The moving face of a guided air cylinder joins two guide rods and a piston rod to the customer's tool. Datum: piston axis and tool face; x right, y up, in mm.

- Tool: flat face, M6 at (±20, ±10) with 9 H7 seats for sleeves that enter 2; often changed.
- Accessories: M6 in the top edge at x ±34.
- Guide rods: ends 13.9 diameter and 12 long at (±34, -2.8), shoulders behind.
- Piston rod: M8 x 1, shoulder 12 behind the tool face. Its nut is 17 across flats and 4 high, with an 11.4 collar; its washer is 18 x 3. The rod must find its own centre before tightening.
- Loads: 67 N across with 1.42 N m; 6.3 kN clamping.
- The machine's bed lies 22 below the axis. Room: 95 wide.
- 1,500 a year.

Tools come and go, so the M6 threads should be in steel. C45 flat bar is sawn, milled and zinc plated. The plate is 12 mm thick, the length of the guide rods' ends, and 42 mm high, which keeps it 1 mm off the machine's bed.

The nut must lie below the tool face. A 26 mm recess, 4.4 mm deep, sinks it by 0.4 mm and leaves room for a socket. At the back a 19 mm recess takes the washer flush. Between them 4.6 mm of web is clamped. Under the nut it bears 6.3 kN on 133 mm², 47 MPa.

The web's hole is 12.2 mm round an 11.4 mm collar, so the piston rod can shift 0.4 mm to each side before it is tightened. The guide rods' holes are 14 mm, which leaves a 0.1 mm gap on the diameter for retaining adhesive. That gap also takes up small errors in their distance.

The model, in OpenSCAD:

```openscad
// Yoke plate. The piston's axis is x = y = 0; the back is z = 0 and the tool face z = 12.

$fn = 96;

CORNER = 1.2;
EDGE = 0.5;
LEAD = 0.4;
BREAK = 0.2;
DRILL_POINT = 140;
M6 = 6;
M6_CORE = 5;
SEAT_D = 9;  // 9 H7 seats for ZBH-9 centring sleeves
SEAT_DEPTH = 2.1;
GUIDE_X = 34;
GUIDE_DROP = 2.8;
GUIDES = [for (side = [-1, 1]) [side * GUIDE_X, -GUIDE_DROP]];
YOKE_W = 93;
YOKE_H = 42;
YOKE_T = 12;
TOOL_HOLES = [for (y = [10, -10], x = [-20, 20]) [x, y]];
EDGE_THREAD = 10;
EDGE_DRILL = 13;
RECESS_D = 26;
RECESS = 4.4;
BACK_RECESS_D = 19;
BACK_RECESS = 3;
FLOAT_D = 12.2;  // the coupling floats 0.4 a side until it is tightened
GUIDE_END_D = 14;
EPS = 0.01;
THROUGH = YOKE_T + EPS;

function point_length(d) = d / 2 / tan(DRILL_POINT / 2);

// A stepped hole down from z = 0, from [diameter, depth] steps, with a chamfered mouth and a drill's point.
module hole(steps, lead, pointed = false) {
    last = steps[len(steps) - 1];
    mouth_r = steps[0][0] / 2 + lead;
    rotate_extrude()
        polygon([
            [0, EPS],
            [mouth_r, EPS],
            [mouth_r, 0],
            for (i = [0 : len(steps) - 1])
                each [
                    [steps[i][0] / 2, -(i == 0 ? lead : steps[i - 1][1])],
                    [steps[i][0] / 2, -steps[i][1]]
                ],
            [0, -last[1] - (pointed ? point_length(last[0]) : 0)]
        ]);
}

// The chamfer of a hole's mouth at z = 0.
module mouth(d, width) {
    rotate_extrude()
        polygon([
            [0, -width],
            [d / 2, -width],
            [d / 2 + width, 0],
            [d / 2 + width, EPS],
            [0, EPS]
        ]);
}

// Places for holes that enter an end face at z.
module entries(points, z, outward = 1) {
    for (p = points)
        translate([p[0], p[1], z])
            rotate([outward > 0 ? 0 : 180, 0, 0])
                children();
}

// Places [x, z] for holes that enter the top at y.
module edge_entries(points, y) {
    for (p = points)
        translate([p[0], y, p[1]])
            rotate([-90, 0, 0])
                children();
}

module plate_outline(width, height) {
    hull() {
        square([width - 2 * CORNER, height], center = true);
        square([width, height - 2 * CORNER], center = true);
    }
}

module plate() {
    hull() {
        translate([0, 0, EDGE])
            linear_extrude(YOKE_T - 2 * EDGE)
                plate_outline(YOKE_W, YOKE_H);
        linear_extrude(YOKE_T)
            offset(delta = -EDGE)
                plate_outline(YOKE_W, YOKE_H);
    }
}

difference() {
    plate();
    entries([[0, 0]], YOKE_T)
        hole([[RECESS_D, RECESS], [FLOAT_D, THROUGH]], lead = BREAK);
    entries([[0, 0]], 0, -1)
        hole([[BACK_RECESS_D, BACK_RECESS]], lead = LEAD);
    entries(GUIDES, 0, -1)
        hole([[GUIDE_END_D, THROUGH]], lead = LEAD);
    entries(GUIDES, YOKE_T)
        mouth(GUIDE_END_D, BREAK);
    entries(TOOL_HOLES, YOKE_T)
        hole([[SEAT_D, SEAT_DEPTH], [M6, THROUGH]], lead = BREAK);
    entries(TOOL_HOLES, YOKE_T - SEAT_DEPTH)
        mouth(M6, BREAK);
    edge_entries([for (g = GUIDES) [g[0], YOKE_T / 2]], YOKE_H / 2)
        hole([[M6, EDGE_THREAD], [M6_CORE, EDGE_DRILL]], lead = BREAK, pointed = true);
}
```
